The rear of a robot's camera turret is closed by one wall that fits between two side walls. Measured from the turning axis, its outer face is 70 mm back at the roof's height and leans inward by 12°; the side walls' inner faces are 75 mm out to each side there, and they lean inward by 8°. The foot stands 1.5 mm deep in a rebate of the floor, whose top is 84 mm below the roof's. A 30 mm wide wooden block for a roof screw is glued inside at the top, in the middle. One is needed a year, and its only loads are that screw and handling.

Since the side walls spread toward the floor, this wall is a symmetrical trapezium. Its outer face is about 150 mm long at the top and 174 mm at the foot.

It is cut from 5 mm plywood, which gives the roof block a firm gluing face and leaves enough edge for glue at both ends. The sloping height is 85.5 / cos 12° = 87.4 mm. Top and foot are ripped with a 12° bevel, so that one is level and the other sits flat in its rebate.

Each end is sawn to the inner face of its side wall and simply butts against it. A mitre here would need both angles to match on three pieces. A butt joint lets the side walls close against this one while the glue is wet. There are no holes, because floor, side walls and block are all glued.

CAD program (FreeCAD, mm):

```python
"""Turret back, drawn lying flat: its outer face is on Z = 0, with the origin at the middle of that face's top edge and Y up the slope."""

import math
import FreeCAD as App
import Part
from FreeCAD import Vector


def cos(degrees):
    return math.cos(math.radians(degrees))


def tan(degrees):
    return math.tan(math.radians(degrees))


PLY = 5
HULL_W = 240
TOP_Z = 228
DECK_Z = TOP_Z + PLY
RING_T = 8
TURRET_Z, ROOF_Z = DECK_Z + RING_T, 330
WALL_Z, WALL_SINK = TURRET_Z + PLY, 1.5  # the walls stand in a rebate round the floor
SHOULDER_Y = -37
SHOULDER_X = 80
BACK_Y = 70
TEMPLE_LEAN = 12
FLANK_LEAN = 8


def wall_plane(start, end, lean):
    """The outer face of a turret wall: X along its top edge, Y up the slope, Z outward."""
    heading = math.degrees(math.atan2(end[1] - start[1], end[0] - start[0]))
    rotation = App.Rotation(Vector(0, 0, 1), heading) * App.Rotation(Vector(1, 0, 0), 90 - lean)
    return App.Placement(Vector(start[0], start[1], ROOF_Z), rotation)


FLANK = wall_plane((SHOULDER_X, SHOULDER_Y), (SHOULDER_X, BACK_Y), FLANK_LEAN)
BACK = wall_plane((0, BACK_Y), (-SHOULDER_X, BACK_Y), TEMPLE_LEAN)
FAR_FLANK = wall_plane((-SHOULDER_X, BACK_Y), (-SHOULDER_X, SHOULDER_Y), FLANK_LEAN)


def turret_wall(plane, *ends):
    """A strip with a level top and foot, cut off at each end by a plane of the turret."""
    lean = math.degrees(math.asin(plane.Rotation.multVec(Vector(0, 0, 1)).z))
    height, step = (ROOF_Z - WALL_Z + WALL_SINK) / cos(lean), PLY * tan(lean)
    profile = [(0, 0), (-height, 0), (step - height, -PLY), (step, -PLY), (0, 0)]
    outline = Part.makePolygon([Vector(-HULL_W, y, z) for y, z in profile])
    wall = Part.Face(outline).extrude(Vector(2 * HULL_W, 0, 0))
    outside = Part.makeBox(2 * HULL_W, 2 * HULL_W, HULL_W, Vector(-HULL_W, -HULL_W, 0))
    for end in ends:
        wall = wall.cut(outside.transformed((plane.inverse() * end).toMatrix()))
    return wall


inward = App.Placement(Vector(0, 0, -PLY), App.Rotation())
result = turret_wall(BACK, FLANK * inward, FAR_FLANK * inward)
Part.show(result)
```
